A screw pushes this die against the finished head of a chain rivet with 2 kN, while another die forms the far end. It must centre the head and not turn with it.

We need two sizes, 3,000 of each a year. The cup's mouth is 5.56 mm for 1/4 and .325 inch chain, and 7.14 mm for 3/8 inch and over.

The screw's nose is 11 mm in diameter, with a flat end and a socket 6.6 mm in diameter and 12 mm deep, its mouth broken by 0.5 mm. A 2.5 mm hole in the nose's side, centred 10.5 mm from its end, lets air out of the socket. The nose can come as near as 5 mm to the rivet. Die and nose pass together through a thread with an 11.3 mm core. Users swap dies with bare, oily fingers and no tools, and the die mustn't drop out when the screw is backed off.

The cup is a shallow cone of 140 degrees, which centres a round head whatever its exact size. It is about 1.0 mm deep in the small die and 1.3 mm in the large. The rims are 7.5 and 9 mm across, which leaves nearly 1 mm of wall round the cup.

Behind the rim the die widens over 6 mm to an 11 mm collar, as large as the thread allows. The collar ends 14 mm from the rim, and a 1 mm chamfer at its back gives a fingernail a hold.

The shank is 6.5 mm in diameter and 10 mm long. A groove near its end takes an O-ring, whose friction holds the die but lets it pull out. Friction at the collar's shoulder acts further out than at the rivet, so the die stays still. With 0.1 mm of play the rim can wander about 0.2 mm until the rivet centres it.

It is turned from O1 tool steel, hardened and blackened.

CAD program (OpenSCAD, mm):

```openscad
// Thrust die.

$fn = 96;

EDGE = 1;
BREAK = 0.5;
DRILL_POINT = 140;
RING_Z = 2.5;
CUP_CONE = 6;
CUP_HEAD = 14;  // behind its cone, the thrust die has a collar to pull it out by
SHANK_D = 6.5;
SHANK_L = 10;
SHANK_RING = 5;
SHANK_GROOVE = 1.4;
SMALL = 0;
CUP_RIM_D = [7.5, 9];
CUP_D = [5.56, 7.14];
FEED_NOSE_D = 11;
CUP_DEPTH = [for (d = CUP_D) d / 2 / tan(DRILL_POINT / 2)];
CUP_L = CUP_HEAD + SHANK_L;

size = SMALL;

low = CUP_L - RING_Z - SHANK_GROOVE / 2;
high = CUP_L - RING_Z + SHANK_GROOVE / 2;
r = SHANK_D / 2;

module die() {
    rotate_extrude()
        polygon([
            [0, CUP_DEPTH[size]],  // the conical cup centres the rivet's finished head
            [CUP_D[size] / 2, 0],
            [CUP_RIM_D[size] / 2, 0],
            [FEED_NOSE_D / 2, CUP_CONE],
            [FEED_NOSE_D / 2, CUP_HEAD - EDGE],
            [FEED_NOSE_D / 2 - EDGE, CUP_HEAD],  // a nick for a fingernail
            for (a = [270 : -360 / $fn : 180])
                [r + BREAK + BREAK * cos(a), CUP_HEAD + BREAK + BREAK * sin(a)],
            [r, low],
            [SHANK_RING / 2, low],
            [SHANK_RING / 2, high],
            [r, high],
            [r, CUP_L - BREAK],
            [r - BREAK, CUP_L],
            [0, CUP_L],
        ]);
}

die();
```
